Two a year, one for each side of a camera's tilting yoke. I would like both sides to be the same piece.

Take the underside of the yoke's base as datum. The base is 8 mm thick and 44 mm deep, with two M3 threads in each end, ±14 mm from the middle and 4 mm up. The camera tilts ±45 degrees about an axis 75 mm up.

On one side a servo drives it, held from behind by four M3 screws: ±10 mm from the middle, 6 mm above the axis and 11 mm below it. On the other side the camera's stub turns in a flanged polymer bush, 8 mm outside and 8 mm long.

The servo gives at most 3 N m, and the camera with its case weighs a few hundred grams. The head rides on a moving arm, outdoors in dust.

Loads hardly matter here: 3 N m over four screws about 13 mm from their centre is under 60 N each. What counts is one piece for both sides and a square joint with the base.

I rout it from 8 mm polycarbonate. That thickness holds the whole sleeve of the bush, and stands stiffly on two screws 28 mm apart.

Every cheek gets both patterns: four 3.4 mm holes for the servo, and an 8 mm reamed hole on the tilt axis. On the servo's side the reamed hole stays empty; on the other the screw holes do.

The plate is 44 mm wide, like the base, and symmetrical, so it can face either way. It starts 2 mm below the base, which leaves more material under the screws, and ends 34 mm above the axis.

The model, in CadQuery:

```python
"""Head cheek, drawn lying flat: y is the height above the underside of the yoke's base. One takes the tilt servo, the other the bush."""

import cadquery as cq

CORNER = 3.5  # radius of the plate's four corners
CLEAR = {3: 3.4, 4: 4.5, 5: 5.5, 6: 6.6}
PIN_BUSH = (6, 8, 8, 12, 1)
SERVO_BACK_SCREWS = [(x, y) for x in (6, -11) for y in (-10, 10)]
THICK_T = 8
HEAD_DEEP = 44
TILT_Z = 75
HEAD_SCREW_YS = (-14, 14)

cheek = (
    cq.Workplane("XY", origin=(0, -2, 0))
    .box(HEAD_DEEP, TILT_Z + 34 + 2, THICK_T, centered=(True, False, False))
    .edges("|Z")
    .fillet(CORNER)
    .faces(">Z")
    .workplane(origin=(0, 0, 0))
    .pushPoints([(y, THICK_T / 2) for y in HEAD_SCREW_YS] + [(y, TILT_Z + x) for x, y in SERVO_BACK_SCREWS])
    .hole(CLEAR[3])
    .pushPoints([(0, TILT_Z)])
    .hole(PIN_BUSH[1])
)

result = cheek
```
